This part carries the works of a toy's motor box. Datum: box middle; x rearward, y across, z up; mm.
- Case above: 90 x 50, walls 1.4, seam z −11, notched 13.9 wide from the seam to z 0 at each output. Screws 2.2 from below at (−38.8, ±11), (26.5, ±13).
- Output journals 9.45, along y at x −30, z 0, |y| 17.8–23.1; outside them heads of 11, to |y| 24.5.
- Steel gear pins 2 x 22 along y at (x −7.95, z 6.55) and (−18, 0), fitted sideways.
- Motor 15.1 wide, 20.1 high, from x −1 to 24, axis z −2.15; front boss 6.1.
- AA cells at y ±16.1, z −5.2, changed from below. Contact leaves reach 1.2 into each end; a reversed cell mustn't touch the positive leaf.
- Contact feet at z 3.5, holes 2.1 at (−4.55, ±16.1), (34.25, ±10.5).
- Switch board 1.2 x 14.9, front x 36.9; its headers reach back to x 42.9, and its slider, 10 x 5.4 at z −8.9, moves 2 each way along y in the rear wall.
- Lid behind x −23: rear hooks, M2 insert at x −17.
- Output torque 0.08 N·m; grease; 30,000 yearly.

Gear centres matter most here, so one piece holds them all. It is moulded in ABS, with a slide on each side that forms an output bearing and the seats for both gear pins together. The bearings are closed bores of 9.6, which leaves the journals 0.15 of play. The pin seats are 1.98, so the 2 mm pins press in from the side and end flush with their posts.

A channel 15.2 wide runs down the middle, with 1 mm walls. The motor drops into it on edge, between one rib in front and two behind, and the switch board into a slot further back.

The cell bays open downward on both sides of the channel, each with a finger scoop in front. At a positive end two ribs stand 0.3 beyond the free leaf. A cell's pip passes between them, but the flat end of a reversed cell stops on them. Studs of 2 locate the contacts, and two lugs at the rear carry the lid.

The model, in build123d:

```python
"""Base."""

from functools import cache
from math import radians, sqrt, tan
from build123d import *

PITCH = 10
CUBE = 2 * PITCH
PLAY = 0.2  # the usual clearance on a side; the output bearings have their own
LEAD_IN = 0.3
DRAFT, ROUND_DRAFT = 0.6, 1  # of flat and of round faces
BOX_L, BOX_W, BOX_H, BOX_CORNER = 90, 50, 30, 1.5
BOX_WALL, RIB = 1.4, 1.2
SEAM = -11
BOTTOM, TOP = -BOX_H / 2, BOX_H / 2
OUTPUT_X = -30
SCREWS = [(-38.8, -11), (-38.8, 11), (26.5, -13), (26.5, 13)]
SCREW_CLEAR = 2.5
SCREW_WELL = 5
SCREW_SEAT = 5.6
CHANNEL, CHANNEL_WALL, CHANNEL_FLOOR = 7.6, 1, -12.2  # half width; holds the motor and the compound gears
BEARING, BEARING_BOSS, BEARING_INNER, BEARING_OUTER = 9.6, 12.6, 17.8, 23.1  # each output bearing is a closed bore in the base, from y to y
SADDLE = 13.6  # the tab outside each bearing, which fills a notch of the case
BASE_FLOOR, BASE_LIP = -13.7, 1.5
UNDERSIDE = -13.5  # of the battery bays
BAY_FRONT, BAY_REAR, BAY_TOP, DECK = -13.8, 42, 2.3, 3.5
BAY_SIDE = 23.45
CELL_LENGTH = 50.3
CELL_Y = 16.1
CELL_Z = -5.2
CELL_FRONT = (BAY_FRONT + BAY_REAR - CELL_LENGTH) / 2
CELL_REAR = CELL_FRONT + CELL_LENGTH
CELL_PIP, CELL_FLOAT, CELL_STOP_Y = 1.2, 0.45, 4.2  # ribs stop a knocked cell before it bends a contact for good
PLUS_GUARD, STOP_RAMP = 0.3, 1.5  # the ribs at a plus end stand beyond the free leaf, so that only a cell's pip reaches it
MARK, MARK_DEPTH, MARK_INSET = 5, 0.25, 6.5  # plus and minus, in the roof of each bay
SCOOP_FRONT, SCOOP_TOP = -22.3, -7  # a finger's room before each cell, which bares the lower part of its end
LID_FRONT = -23
LID_GAP = 0.15
LUG, LUG_TOP, LUG_LEAD = 6, -12.5, 0.5
LID_SCREW_X = -17
LID_SEAT = -13.3
LID_WELL = 4.6
LID_BOSS, LID_BOSS_TOP = LID_WELL + 2 * RIB, LID_SEAT + RIB
INSERT = 3
INSERT_BOSS = 6
INSERT_BOSS_TOP = -7.8
MOTOR_D = 20.1
MOTOR_BODY = 25
MOTOR_BOSS = 6.1
MOTOR_X, MOTOR_Z = -1, CHANNEL_FLOOR + MOTOR_D / 2
WORM_MODULE = 0.5
WORM_D = 5.4
WORM_TEETH = 24
TRAIN_MODULE = 0.6
FIRST_PINION, SECOND_WHEEL, SECOND_PINION, OUTPUT_TEETH = 14, 26, 12, 28
GEAR_PIN_LENGTH = 22
PIN_POST = 5
PIN_SEAT = 1.98
FLANGE = 11
FLANGE_ROOM = FLANGE + 2 * PLAY
SECOND_X = OUTPUT_X + TRAIN_MODULE * (SECOND_PINION + OUTPUT_TEETH) / 2
FIRST_Z = MOTOR_Z + (WORM_D + WORM_MODULE * WORM_TEETH) / 2
FIRST_X = SECOND_X + sqrt((TRAIN_MODULE * (FIRST_PINION + SECOND_WHEEL) / 2) ** 2 - FIRST_Z**2)
GEAR_PINS = [(FIRST_X, FIRST_Z), (SECOND_X, 0)]
SWITCH_L = 13
SWITCH_W = 6.6
SWITCH_X, SWITCH_Z = 38.1, CHANNEL_FLOOR + SWITCH_W / 2
SLIDER_W = 5.4
BOARD = 1.2
BOARD_X = SWITCH_X - BOARD
LEAF = 5
LEAF_FREE = 4
LEAF_PRELOAD = 0.6
LEAF_REACH = LEAF_PRELOAD + (DECK - CELL_Z) * tan(radians(LEAF_FREE))  # a pair of leaves gives 2.4 on a usual cell, with 4.7 N, and 1.3 on the shortest
CELL_SHIFT = LEAF_REACH + PLUS_GUARD - CELL_PIP  # its shoulder lies on the ribs at the plus end
STUD = 2
STUD_HEIGHT = 1.6
CONTACT_STUD = 6.5
BRIDGE_STUD = 5
BRIDGE_STUD_Y = 10.5
STUDS = [(x, s * y) for x, y in ((CELL_FRONT + CONTACT_STUD, CELL_Y), (CELL_REAR - BRIDGE_STUD, BRIDGE_STUD_Y)) for s in (-1, 1)]
LEFT, RIGHT = -1, 1
SIDES = (LEFT, RIGHT)
MIN_Z = (Align.CENTER, Align.CENTER, Align.MIN)
UP = (0, 0, 1)
DOWN = (0, 0, -1)


def pad(x0, x1, y0, y1, z0, z1, taper=DRAFT, mode=Mode.ADD):
    """A rectangular pad or pocket that has its sizes at z0 and narrows toward z1 (widens, with a negative taper)."""
    grow = 2 * abs(z1 - z0) * tan(radians(-taper)) if taper < 0 else 0
    start, end = (z1, z0) if taper < 0 else (z0, z1)
    with BuildSketch(Plane.XY.offset(start), mode=Mode.PRIVATE) as outline:
        with Locations(((x0 + x1) / 2, (y0 + y1) / 2)):
            Rectangle(abs(x1 - x0) + grow, abs(y1 - y0) + grow)
    extrude(outline.sketch, abs(end - start), dir=(0, 0, 1 if end > start else -1), taper=abs(taper), mode=mode)


def post(d, z0, z1, taper=ROUND_DRAFT, at=((0, 0),), mode=Mode.ADD):
    """Round posts or cored holes, d across at z0, that narrow toward z1 (widen, with a negative taper)."""
    radii = [d / 2, d / 2 - abs(z1 - z0) * tan(radians(taper))][:: 1 if z1 > z0 else -1]
    with Locations(*[(x, y, min(z0, z1)) for x, y in at]):
        Cone(*radii, abs(z1 - z0), align=MIN_Z, mode=mode)


def turned(*points):
    """A solid of revolution about z through (diameter, z) points."""
    with BuildPart(mode=Mode.PRIVATE) as solid:
        with BuildSketch(Plane.XZ):
            Polygon(*[(d / 2, z) for d, z in points], align=None)
        revolve(axis=Axis.Z)
    return solid.part


def face(origin, normal):
    return Location(Plane(origin, z_dir=normal))


def box_tray(inset, z0, z1, x0=-BOX_L, x1=BOX_L, mode=Mode.ADD):
    """The box's outline less inset, cut off at x0 and x1, narrowing from z0 to z1."""
    with BuildSketch(Plane.XY.offset(z0), mode=Mode.PRIVATE) as outline:
        RectangleRounded(BOX_L - 2 * inset, BOX_W - 2 * inset, max(BOX_CORNER - inset, 0.6))
        with Locations(((x0 + x1) / 2, 0)):
            Rectangle(x1 - x0, 2 * BOX_W, mode=Mode.INTERSECT)
    extrude(outline.sketch, abs(z1 - z0), dir=UP if z1 > z0 else DOWN, taper=DRAFT, mode=mode)


def guide(x0, x1, y0, y1, top):
    """A rib that rises from the channel's floor, with a lead-in round its top."""
    with BuildPart(mode=Mode.PRIVATE) as rib:
        pad(x0, x1, y0, y1, CHANNEL_FLOOR, top)
        chamfer(rib.edges().group_by(Axis.Z)[-1], LEAD_IN)
    add(rib.part)


def cell_stop(end, inward, reach, y):
    """A rib on a bay's end wall that stands reach beyond the cell's end, with a ramp for the cell to come in on."""
    with BuildPart(mode=Mode.PRIVATE) as rib:
        pad(end - inward * (CELL_FRONT - BAY_FRONT + 0.5), end + inward * reach, y - RIB / 2, y + RIB / 2, BAY_TOP, SCOOP_TOP)
        chamfer(rib.edges().group_by(Axis.Z)[0].sort_by(Axis.X)[-1 if inward > 0 else 0], STOP_RAMP)
    return rib.part


@cache
def underside_rooms():
    """All that is cored from below: the bays with their scoops and marks, open toward the case's walls; the screws' wells; the pockets under the bearings."""
    with BuildPart(mode=Mode.PRIVATE) as rooms:
        for s in SIDES:
            y = s * CELL_Y
            pad(BAY_FRONT, BAY_REAR, s * (CHANNEL + CHANNEL_WALL), s * BOX_W, UNDERSIDE, BAY_TOP)
            pad(SCOOP_FRONT, BAY_FRONT + 1, s * (CHANNEL + CHANNEL_WALL), s * BOX_W, UNDERSIDE, SCOOP_TOP)
            for end, inward, plus in ((CELL_FRONT, 1, s == LEFT), (CELL_REAR, -1, s == RIGHT)):
                for side in SIDES:
                    add(cell_stop(end, inward, LEAF_REACH + PLUS_GUARD if plus else -CELL_SHIFT - CELL_FLOAT, y + side * CELL_STOP_Y), mode=Mode.SUBTRACT)
                with Locations((end + inward * MARK_INSET, y, BAY_TOP)):
                    with PolarLocations(0, 2 if plus else 1, angular_range=180):
                        Box(RIB, MARK, MARK_DEPTH, align=MIN_Z)
            pad(OUTPUT_X - BEARING / 2, OUTPUT_X + BEARING / 2, s * (BEARING_INNER + BOX_WALL), s * (BOX_W / 2 - BOX_WALL - 0.1), BOTTOM, -FLANGE_ROOM / 2 - RIB)
        post(SCREW_WELL, SCREW_SEAT, BOTTOM, -ROUND_DRAFT, SCREWS)
        with Locations((LID_SCREW_X, 0)):
            recess = LID_BOSS + 3 * PLAY
            add(turned((0, UNDERSIDE), (recess + PLAY, UNDERSIDE), (recess, LID_BOSS_TOP), (INSERT + 2 * LEAD_IN, LID_BOSS_TOP), (INSERT, LID_BOSS_TOP + LEAD_IN), (INSERT, INSERT_BOSS_TOP), (0, INSERT_BOSS_TOP)))
    return rooms.part


@cache
def axle_bores(side):
    """What one side core forms: an output bearing and the seats of both gear pins, so that one moulding sets all the centres."""
    out, seat = BOX_W, GEAR_PIN_LENGTH / 2
    with BuildPart(mode=Mode.PRIVATE) as bores:
        with Locations(face((OUTPUT_X, 0, 0), (0, side, 0))):
            add(turned((0, BEARING_INNER), (BEARING, BEARING_INNER), (BEARING, BEARING_OUTER - LEAD_IN), (BEARING + 2 * LEAD_IN, BEARING_OUTER), (FLANGE_ROOM, BEARING_OUTER), (FLANGE_ROOM, out), (0, out)))
        with Locations(*[face((x, 0, z), (0, side, 0)) for x, z in GEAR_PINS]):
            add(turned((0, CHANNEL), (PIN_SEAT, CHANNEL), (PIN_SEAT, seat - LEAD_IN), (PIN_SEAT + 2 * LEAD_IN, seat), (PIN_SEAT + 2 * LEAD_IN, out), (0, out)))
    return bores.part


def bearing_boss(side):
    with BuildPart(mode=Mode.PRIVATE) as boss:
        with BuildSketch(Plane.XZ) as outline:
            with Locations((OUTPUT_X, BASE_FLOOR)):
                Trapezoid(BEARING_BOSS, BEARING_BOSS / 2 - BASE_FLOOR, 90 - DRAFT, align=(Align.CENTER, Align.MIN))
            fillet(outline.vertices().group_by(Axis.Y)[-1], BEARING / 2)
        extrude(amount=BOX_W, both=True)
        pad(OUTPUT_X - CUBE, OUTPUT_X + CUBE, side * BEARING_INNER, side * (BEARING_OUTER + 0.25), BASE_FLOOR, TOP, mode=Mode.INTERSECT)
    with BuildPart(mode=Mode.PRIVATE) as tab:
        pad(OUTPUT_X - SADDLE / 2, OUTPUT_X + SADDLE / 2, side * (BEARING_OUTER - 0.4), side * BOX_W / 2, SEAM, -0.1)
        chamfer(tab.edges().group_by(Axis.Z)[-1].filter_by(Axis.Y), LEAD_IN)
    return [boss.part, tab.part]


def lug(y):
    """The lid's rear wall hangs on two of these."""
    with BuildPart(mode=Mode.PRIVATE) as hook:
        pad(BAY_REAR + RIB / 2, BOX_L / 2, y - LUG / 2, y + LUG / 2, UNDERSIDE, LUG_TOP)
        chamfer(hook.faces().sort_by(Axis.X)[-1].edges().sort_by(Axis.Z)[1:], LUG_LEAD)
    return hook.part


@cache
def make_base():
    front, wall = OUTPUT_X + BEARING_BOSS / 2 - 0.3, CHANNEL + 0.5
    with BuildPart() as deck:
        pad(BAY_FRONT - BOX_WALL, BAY_REAR + BOX_WALL, -BAY_SIDE, BAY_SIDE, UNDERSIDE, DECK)
        chamfer(deck.edges().group_by(Axis.Z)[-1], LEAD_IN)
    with BuildPart() as base:
        box_tray(0, SEAM, BOTTOM, x1=LID_FRONT)
        box_tray(BOX_WALL + LID_GAP, SEAM, SEAM + BASE_LIP, x1=LID_FRONT)
        chamfer(base.edges().group_by(Axis.Z)[-1], LEAD_IN)
        box_tray(BOX_WALL + LID_GAP + 1, SEAM + BASE_LIP, BASE_FLOOR, mode=Mode.SUBTRACT)
        add(deck.part)
        pad(front, BAY_FRONT, PLAY - BAY_SIDE, BAY_SIDE - PLAY, UNDERSIDE, SCOOP_TOP + RIB)  # roofs the scoops
        pad(front, LID_FRONT, PLAY - BAY_SIDE, BAY_SIDE - PLAY, BASE_FLOOR, UNDERSIDE, 0)
        for s in SIDES:
            add(bearing_boss(s))
            add(lug(s * CELL_Y))
            pad(FIRST_X - PIN_POST / 2, FIRST_X + PIN_POST / 2, s * CHANNEL, s * GEAR_PIN_LENGTH / 2, FIRST_Z + PIN_POST / 2, DECK, -DRAFT)
            pad(SECOND_X - PIN_POST / 2, BAY_FRONT - 1, s * CHANNEL, s * GEAR_PIN_LENGTH / 2, PIN_POST / 2, SCOOP_TOP + RIB, -DRAFT)
        post(SCREW_WELL + 2 * RIB, SCREW_SEAT + RIB, BASE_FLOOR, -ROUND_DRAFT, SCREWS[:2])
        post(SCREW_WELL + 2 * RIB, SCREW_SEAT + RIB, DECK, -ROUND_DRAFT, SCREWS[2:])
        with Locations(*[(x, y, DECK) for x, y in STUDS]):
            add(turned((0, 0), (STUD, 0), (STUD - 0.04, STUD_HEIGHT - 2 * LEAD_IN), (STUD - 2 * LEAD_IN, STUD_HEIGHT), (0, STUD_HEIGHT)))
        pad(front - 1, BAY_REAR - 0.1, -CHANNEL, CHANNEL, CHANNEL_FLOOR, TOP, -DRAFT, Mode.SUBTRACT)
        pad(MOTOR_X, BAY_REAR - 1, -CHANNEL, CHANNEL, DECK - 0.8, DECK, -45, Mode.SUBTRACT)  # leads the motor in
        post(LID_BOSS + 3 * PLAY + 2 * RIB, LID_BOSS_TOP + RIB, CHANNEL_FLOOR, -ROUND_DRAFT, [(LID_SCREW_X, 0)])
        post(INSERT_BOSS, INSERT_BOSS_TOP, CHANNEL_FLOOR, -ROUND_DRAFT, [(LID_SCREW_X, 0)])
        add([underside_rooms(), axle_bores(LEFT), axle_bores(RIGHT)], mode=Mode.SUBTRACT)
        with Locations(*SCREWS):
            Cylinder(SCREW_CLEAR / 2, BOX_H, mode=Mode.SUBTRACT)
        guide(MOTOR_X - BOX_WALL - 0.05, MOTOR_X - 0.05, -wall, wall, MOTOR_Z + 2)  # carries the motor's boss
        with BuildSketch(Plane.YZ.offset(MOTOR_X)):
            with Locations((0, MOTOR_Z + 2)):
                SlotCenterToCenter(4, MOTOR_BOSS + 0.1, rotation=90)
                RegularPolygon(MOTOR_BOSS / 2 + 2 * LEAD_IN, 4)
        extrude(amount=-2 * RIB, mode=Mode.SUBTRACT)
        for s in SIDES:
            behind = MOTOR_X + MOTOR_BODY + 0.05
            guide(behind, behind + BOX_WALL, s * 5, s * wall, 0)  # behind the motor
            for x in (BOARD_X - BOX_WALL - 0.05, SWITCH_X + 0.05):  # the switch board's slot
                guide(x, x + BOX_WALL, s * (SWITCH_L / 2 + 0.15), s * (wall + 0.2), 0)
            for x0, x1 in ((BAY_FRONT + 0.4, CELL_FRONT + LEAF_REACH + 0.3), (CELL_REAR - LEAF_REACH - 0.3, BAY_REAR - 0.4)):  # the contacts hang through
                pad(x0, x1, s * CELL_Y - LEAF / 2 - PLAY, s * CELL_Y + LEAF / 2 + PLAY, BAY_TOP, DECK, -DRAFT, Mode.SUBTRACT)
        pad(BAY_REAR - 1, BOX_L / 2, PLAY - CHANNEL, CHANNEL - PLAY, SWITCH_Z - SLIDER_W / 2 - 0.1, DECK, -DRAFT, Mode.SUBTRACT)  # the slider's track, and room for the headers
    return base.part


result = make_base()
```
